The flooded tail of an underwater glider is too heavy, and there is spare room in its mouth. This piece fills that room with lift, 0.7 kg or more in seawater at 1500 m.

Stations run aft from the hull's rear joint, y is sideways and z up from the axis:

- The tail's bore has radius 88.15 from 42 to 125, then 75 to 146. The bulkhead's skirt closes it at 42.
- Two bladders, 55 mm in diameter, run right through at y ±28, z 14.
- An oil block 92 wide and 38 high, centred at z 14, reaches 50.
- Plugs of 15.5 mm diameter reach 86 at (±64, 0), (±58, −27) and (58, 27). Their leads turn inward behind them.
- A 16 mm valve at (0, 60) reaches 52.
- It must not turn or rattle, and comes out with the tail.
- 12 a year.

Lift at this depth needs a foam that does not crush, so I rout the float from syntactic foam rated for 2000 m. At 0.39 g/cm³, its 1.26 litres lift about 0.8 kg.

The outside is a ring of 87.9 mm radius and 82.75 long, with 0.25 mm of play in the bore. One opening passes everything, so the float slides over the plugs and bladders together. It clears the bladders by 1.5 mm below and the side plugs by 1.25. A narrow notch at the top takes the valve.

Two legs of the opening reach down round the lower plugs, which keep the float from turning. Under the bladders a chin runs 20.75 mm further aft and uses the smaller bore. The bulkhead's skirt shuts the float in, so it needs no screws. Corners have a 9 mm radius for the router.

The part in CadQuery (millimetres):

```python
"""Ring float. It fills the tail's mouth; the two lower plugs keep it from turning.

The origin is on the axis at station 125 and x runs forward, so the chin lies at negative x. Stations in the constants carry a minus sign.
"""

import cadquery as cq

HULL_R = 100
RIM_L = 24
SKIRT_L = 18
SKIRT_R = 88
TAIL_SEAT_R, TAIL_SEAT_END, TAIL_BORE_R, TAIL_BORE_END = SKIRT_R + 0.15, -125, 75, -146
FLOAT_PLAY = 0.25
RING_FLOAT_L = -RIM_L - SKIRT_L - TAIL_SEAT_END - FLOAT_PLAY
CHIN_L, CHIN_TOP = TAIL_SEAT_END - TAIL_BORE_END - FLOAT_PLAY, -17  # the ring float's chin fills the tail's bore under the bladders
RING_FLOAT_WAY, RING_FLOAT_CORNER = ((13, 73), (13, 45), (58, 48), (73, 26), (73, -36), (48, -36), (48, -15)), 9  # half of its way for relief valve, bladders and plugs


def ring_float_way():
    points = [*RING_FLOAT_WAY[::-1], *((-y, z) for y, z in RING_FLOAT_WAY)]
    return cq.Sketch().polygon([*points, points[0]]).vertices().fillet(RING_FLOAT_CORNER).reset()


def chin_plan():
    return (
        cq.Sketch()
        .circle(TAIL_BORE_R - FLOAT_PLAY)
        .push([(0, CHIN_TOP + HULL_R / 2)])
        .rect(2 * HULL_R, HULL_R, mode="s")
        .reset()
    )


chin = cq.Workplane("YZ").placeSketch(chin_plan()).extrude(-CHIN_L)
way = cq.Workplane("YZ").placeSketch(ring_float_way()).extrude(RING_FLOAT_L, both=True)

ring = (
    cq.Workplane("YZ")
    .circle(TAIL_SEAT_R - FLOAT_PLAY)
    .extrude(RING_FLOAT_L)
    .union(chin)
    .cut(way)
)

result = ring
```
